The forearm of a small robot carries a bending wrist at its tip and two motors inside. Datum: wrist centre, y to the rear, x across.

- Rear: a shaft flange at y = 436, 90 mm across, with a 40 x 4 mm pilot, and eight M5 clearance holes and a standing 6 mm dowel on 78 mm, the dowel at the bottom. A 10 mm cable comes through its middle, in a liner whose 33 x 2 mm collar lies on the pilot's end, and is tied to the forearm in front of it.
- Wrist: 56 mm wide, 47 mm radius, hung between a reducer on one side and a bearing cap on the other. Both have a 62 mm body, a 76 mm flange seated at x = ±37 and eight M3 screws on 69 mm. The tool housing under the wrist is 58 mm wide and swings back 45°, into the fork as far as y = 86. To set the wrist to zero, a 5 mm pin goes through the reducer's side, x = 37, into the wrist at y = 40, z = 13.
- Motors: 60 mm square, 80 mm long, lying across at y = 276.7 and 157.5 with shafts to opposite sides. Their sockets, 34 mm wide, stand out 13 mm toward each other. Each hangs on a plate at x = ±37 that slides 1.5 mm either way.
- Belts run outside x = ±44 under screwed covers.
- Bending at the rear up to 570 N m; roll 36 N m.
- Keep it light; 1,000 a year.

Light weight, a fork and room for motors point to one hollow casting. I choose A356, sand-cast with cores and heat-treated to T6, then milled from both sides and from the rear flange.

The narrowest part is the round neck, 64 mm outside and 52 inside. Its section modulus is 14.5 cm³, so even the full 570 N m gives only 39 MPa. The cable passes through it into the motor bay.

The fork's gap is 62 mm, 3 mm clear of the wrist on each side and 2 mm clear of the tool housing. It ends at y = 100, 14 mm behind the housing's furthest reach. At the eyes the wall between gap and seat is 6 mm, two diameters of thread for the M3 screws. The seats at ±37 are milled as long pockets that also take the motor plates. A rim round them stands up to ±44 and carries the covers.

Each motor has a window 67 x 63 mm right through. Along the slide that leaves 3.5 mm at each end, so 2 mm remains with the belt fully tensioned. A slot 40 mm high joins the two windows and takes the sockets.

The model, in CadQuery:

```python
"""Forearm."""

import math
import cadquery as cq

LEAD = 0.5
FOREARM_LENGTH = 640
M4_PITCH, M4_CORE = 0.7, 3.3
FLANGE_DOWEL = (6, 16)
HOME_PIN = 5
WAVE_BODY = 62
WAVE_PCD = 69
SHAFT_BORE = 25
SHAFT_FRONT = 204
SHAFT_FLANGE = 90
SHAFT_PILOT = (40, 4)
FOREARM_PCD = 78
LINER_COLLAR = (33, 2)
LINER_PLAY = 0.1
FORE_R, FORE_CROWN, FORE_BACK, FORE_HALF, FORK, THROAT, LEDGE, LEDGE_R = 48, 3, 284, 44, 31, 100, 37, 39
FORE_END, FORE_FLANGE_T, FORE_END_WALL = FOREARM_LENGTH - SHAFT_FRONT, 12, 16
LEDGE_NOSE = (FORE_BACK + 10, 0, 33)  # room for the rear motor's plate to slide back
NECK = [(0, 296), (86, 296), (64, 362, 60), (64, FORE_END - FORE_FLANGE_T, 2), (SHAFT_FLANGE, FORE_END - FORE_FLANGE_T, 1), (SHAFT_FLANGE, FORE_END), (0, FORE_END)]
NECK_ROOM = [(0, 300), (72, 300), (52, 360, 40), (52, FORE_END - FORE_END_WALL, 6), (SHAFT_BORE + 3, FORE_END - FORE_END_WALL), (SHAFT_BORE + 3, FORE_END + 40), (0, FORE_END + 40)]
BAY_HALF, BAY_R, BAY_FRONT, MOTOR_WINDOW, PLUG_SLOT, TIE_BAR = 29, 43, 107, (67, 63), 40, (334, 6, 8)
COVER_SCREW_R = 43.5
COVER_SCREW_Y = (57, 190)
BELT_PITCH = 4.5
BEND_BELT = 158
TWIST_BELT = 100
SMALL_PULLEY = 30
LARGE_PULLEY = 40
PLATE_SCREWS = [(-41, -29), (-41, 29), (38.5, 0)]
BEND_HOME = (40, 13)


def polar(radius, degrees, at=(0, 0)):
    return at[0] + radius * math.cos(math.radians(degrees)), at[1] + radius * math.sin(math.radians(degrees))


def ring(pcd, count):
    """A bolt circle; it straddles the axes."""
    return [polar(pcd / 2, 180 / count + 360 * k / count) for k in range(count)]


def outline(points):
    """A sketch through corners (a, b) or (a, b, radius)."""
    sketch = cq.Sketch().polygon([p[:2] for p in points + points[:1]])
    for p in points:
        if len(p) > 2:
            sketch = sketch.vertices(cq.selectors.NearestToPointSelector((p[0], p[1], 0))).fillet(p[2]).reset()
    return sketch


def turned(profile):
    """Revolves a profile of (diameter, y) or (diameter, y, radius) about the forearm's axis."""
    half = outline([(p[0] / 2, *p[1:]) for p in profile])
    return cq.Workplane("ZY").placeSketch(half).revolve(360, (0, 0, 0), (0, 1, 0))


def drill(plane, level, way, points, d, depth, core=0, core_depth=0):
    """Tools for holes sunk from a level of a plane; way is the side that faces out of the work."""
    profile = [(0, 1), (d / 2, 1), (d / 2, -depth)]
    if core:
        profile += [(core / 2, -depth), (core / 2, -core_depth), (0, -core_depth - core / 2 / math.tan(math.radians(70)))]
    else:
        profile += [(0, -depth)]
    tool = cq.Workplane("XZ").polyline([(r, way * z) for r, z in profile]).close().revolve(360, (0, 0, 0), (0, 1, 0)).val()
    return cq.Workplane(plane).workplane(offset=level).pushPoints(points).eachpoint(lambda loc: tool.moved(loc), True)


def belt_centres(belt, small, large):
    free = (belt - (small + large) / 2) * BELT_PITCH
    return (free + math.sqrt(free ** 2 - 2 * ((large - small) * BELT_PITCH / math.pi) ** 2)) / 4


BEND_MOTOR_Y, TWIST_MOTOR_Y = belt_centres(BEND_BELT, SMALL_PULLEY, LARGE_PULLEY), belt_centres(TWIST_BELT, SMALL_PULLEY, SMALL_PULLEY)
COVER_SCREWS = [(y, s * COVER_SCREW_R) for y in COVER_SCREW_Y for s in (-1, 1)] + [(-COVER_SCREW_R, 0)] + [polar(COVER_SCREW_R, s * 60, (FORE_BACK, 0)) for s in (-1, 1)]
COVER_THREAD = (4, 8, M4_CORE, 8 + 3 * M4_PITCH)
DOWEL_DEPTH = FLANGE_DOWEL[1] / 2 + 0.5
FOREARM_HOLES = {
    "flange": drill("XZ", -FORE_END, -1, ring(FOREARM_PCD, 8), 5, FORE_FLANGE_T),
    "dowel": drill("XZ", -FORE_END, -1, [(0, -FOREARM_PCD / 2)], FLANGE_DOWEL[0], DOWEL_DEPTH, FLANGE_DOWEL[0] - 0.2, DOWEL_DEPTH + 1),
    "home": drill("YZ", LEDGE, 1, [BEND_HOME], HOME_PIN, LEDGE - FORK),
    "right cover": drill("YZ", FORE_HALF, 1, COVER_SCREWS, *COVER_THREAD),
    "left cover": drill("YZ", -FORE_HALF, -1, COVER_SCREWS, *COVER_THREAD),
    "right eye": drill("YZ", LEDGE, 1, ring(WAVE_PCD, 8), 3, LEDGE - FORK),
    "left eye": drill("YZ", -LEDGE, -1, ring(WAVE_PCD, 8), 3, LEDGE - FORK),
    "right plate": drill("YZ", LEDGE, 1, [(BEND_MOTOR_Y + a, b) for a, b in PLATE_SCREWS], 4, LEDGE - BAY_HALF),
    "left plate": drill("YZ", -LEDGE, -1, [(TWIST_MOTOR_Y - a, b) for a, b in PLATE_SCREWS], 4, LEDGE - BAY_HALF),
}


def fore_outline(x, radius):
    return (
        cq.Workplane("YZ", origin=(x, 0, 0))
        .moveTo(0, radius)
        .threePointArc((-radius, 0), (0, -radius))
        .lineTo(FORE_BACK, -radius)
        .threePointArc((FORE_BACK + radius, 0), (FORE_BACK, radius))
        .close()
        .val()
    )


def forearm_skin():
    sections = [fore_outline(x, r) for x, r in ((-FORE_HALF, FORE_R), (0, FORE_R + FORE_CROWN), (FORE_HALF, FORE_R))]
    return cq.Workplane(obj=cq.Solid.makeLoft(sections)).union(turned(NECK))


def fork_gap():
    return (
        cq.Workplane("XY")
        .box(2 * FORK, THROAT + 2 * FORE_R, 2 * (FORE_R + 35))
        .edges("|Z")
        .fillet(10)
        .translate((0, (THROAT - 2 * FORE_R) / 2, 0))
    )


def ledge_pocket():
    back, nose, nose_r = (FORE_BACK, 0), LEDGE_NOSE[:2], LEDGE_NOSE[2]
    lean = math.degrees(math.acos((LEDGE_R - nose_r) / (nose[0] - back[0])))
    return (
        cq.Workplane("YZ", origin=(LEDGE, 0, 0))
        .moveTo(0, LEDGE_R)
        .threePointArc((-LEDGE_R, 0), (0, -LEDGE_R))
        .lineTo(FORE_BACK, -LEDGE_R)
        .threePointArc(polar(LEDGE_R, -(90 + lean) / 2, back), polar(LEDGE_R, -lean, back))
        .lineTo(*polar(nose_r, -lean, nose))
        .threePointArc((nose[0] + nose_r, 0), polar(nose_r, lean, nose))
        .lineTo(*polar(LEDGE_R, lean, back))
        .threePointArc(polar(LEDGE_R, (90 + lean) / 2, back), (FORE_BACK, LEDGE_R))
        .close()
        .extrude(FORE_HALF + 1 - LEDGE)
    )


def eye_seat():
    return (
        cq.Workplane("XZ")
        .polyline([
            (LEDGE + LEAD, 0),
            (LEDGE + LEAD, WAVE_BODY / 2 + 2 * LEAD),
            (LEDGE - LEAD, WAVE_BODY / 2),
            (FORK - 1, WAVE_BODY / 2),
            (FORK - 1, 0),
        ])
        .close()
        .revolve(360, (0, 0, 0), (1, 0, 0))
    )


def pilot_seat():
    d, floor = SHAFT_PILOT[0], FORE_END - SHAFT_PILOT[1] - LINER_COLLAR[1] - LINER_PLAY
    return turned([(0, FORE_END + LEAD), (d + 4 * LEAD, FORE_END + LEAD), (d, FORE_END - LEAD), (d, floor), (0, floor)])


def bay_window():
    width = 2 * (FORE_HALF + 30)
    slot = (
        cq.Workplane("XY")
        .box(width, BEND_MOTOR_Y - TWIST_MOTOR_Y, PLUG_SLOT)
        .translate((0, (BEND_MOTOR_Y + TWIST_MOTOR_Y) / 2, 0))
    )
    return (
        cq.Workplane("YZ")
        .pushPoints([(BEND_MOTOR_Y, 0), (TWIST_MOTOR_Y, 0)])
        .box(*MOTOR_WINDOW, width)
        .edges("|X")
        .fillet(8)
        .union(slot)
    )


def forearm_room():
    slab = cq.Workplane("XY").box(2 * BAY_HALF, FOREARM_LENGTH, 2 * FORE_R).translate((0, FOREARM_LENGTH / 2, 0))
    front, top = BAY_FRONT + 6, BAY_R - 6
    bay = (
        cq.Workplane("YZ", origin=(-BAY_HALF, 0, 0))
        .moveTo(FORE_BACK, BAY_R)
        .lineTo(front, BAY_R)
        .threePointArc(polar(6, 135, (front, top)), (BAY_FRONT, top))
        .lineTo(BAY_FRONT, -top)
        .threePointArc(polar(6, 225, (front, -top)), (front, -BAY_R))
        .lineTo(FORE_BACK, -BAY_R)
        .threePointArc((FORE_BACK + BAY_R, 0), (FORE_BACK, BAY_R))
        .close()
        .extrude(2 * BAY_HALF)
    )
    tie_bar = cq.Workplane("YZ", origin=(-FORE_HALF, 0, 0)).moveTo(*TIE_BAR[:2]).circle(TIE_BAR[2] / 2).extrude(2 * FORE_HALF)
    tie_web = (
        cq.Workplane("XY")
        .box(10, 20, TIE_BAR[2] - 2)
        .edges("|Y")
        .fillet(2)
        .translate((0, TIE_BAR[0] + 10, TIE_BAR[1]))
    )
    return turned(NECK_ROOM).intersect(slab).union(bay).union(bay_window()).cut(tie_bar).cut(tie_web)


part = forearm_skin().cut(forearm_room()).cut(fork_gap())
for pocket in (ledge_pocket(), eye_seat()):
    part = part.cut(pocket).cut(pocket.mirror("YZ"))
part = part.cut(pilot_seat())
for holes in FOREARM_HOLES.values():
    part = part.cut(holes)

result = part
```
